An inductive switch tells a robot's controller that the door has reached the end of its travel, and this small holder fixes it to an upright 20 mm square aluminium post with a 6 mm slot down the middle of its inner side. From the post's front inner edge, the switch's axis runs fore and aft, 12 mm inboard, and a steel flag passes 13 mm in front of the post; the switch has an M8 × 1 barrel, 30 mm long, senses at up to 2 mm, and is held by two nuts, 13 mm across flats. There is no load but its own 12 g and the robot's jolts; the height must be adjustable on site, and with an upper and a lower switch 2,000 a year are needed.

Hardly any load, so the smallest bent part will do: an angle of 1.9 mm S235, 25 mm wide, laser-cut, bent once and zinc-plated.

One leg lies on the post's inner side, 20 mm deep like the post, with a 3.4 mm hole over the slot. A single M3 screw into a slot nut holds it; loosened, the tab slides up or down to set where the door stops. The other leg is level with the post's front and reaches 22 mm inboard, with an 8.2 mm hole for the switch.

The screw sits 10 mm above the switch's axis, so that the height can be set with the switch in place. Level with the switch, the barrel would run straight across the screw, about 4.5 mm from the head, and no key would get in; up here the key passes over the barrel, which ends 3 mm below the head's edge. A tab 20 mm wide would end at the middle of the hole, so it reaches 5 mm further at the top, which leaves 3.3 mm of steel above the hole.

The 12 mm to the switch's axis just lets its nuts turn: their corners reach 7.5 mm out, and the bend ends 3.9 mm from the post. The two nuts also set the distance to the flag, so the tab's own accuracy does not matter there.

The model, in CadQuery:

```python
"""Limit tab. About the front inner edge of the right front post."""

import cadquery as cq

PLATE = 3.04
SHEET = 1.9
HEAVY = 4.76
BEND_R = {PLATE: 4, SHEET: 2, HEAVY: 5}
CLEAR = {3: 3.4, 4: 4.5, 5: 5.5, 6: 6.6}
POST = 20
POST_X = 176
LIMIT_X = 154

x = LIMIT_X - POST_X + POST / 2
r = BEND_R[SHEET]

tab = (
    cq.Workplane("XY", origin=(0, 0, -10))
    .polyline([(x - 10, 0), (0, 0), (0, POST), (-SHEET, POST), (-SHEET, SHEET), (x - 10, SHEET)])
    .close()
    .extrude(25)  # from 10 below the switch's axis to 15 above
    .edges(cq.selectors.NearestToPointSelector((0, 0, 2.5)))
    .fillet(r + SHEET)
    .edges(cq.selectors.NearestToPointSelector((-SHEET, SHEET, 2.5)))
    .fillet(r)
)
tab = tab.copyWorkplane(cq.Workplane("XZ", origin=(x, 0, 0))).circle(8.2 / 2).cutBlind(-SHEET)
tab = (
    tab.copyWorkplane(cq.Workplane("YZ", origin=(0, POST / 2, 10)))
    .circle(CLEAR[3] / 2)
    .cutBlind(-SHEET)  # a key reaches this screw over the switch's barrel
)

result = tab
```
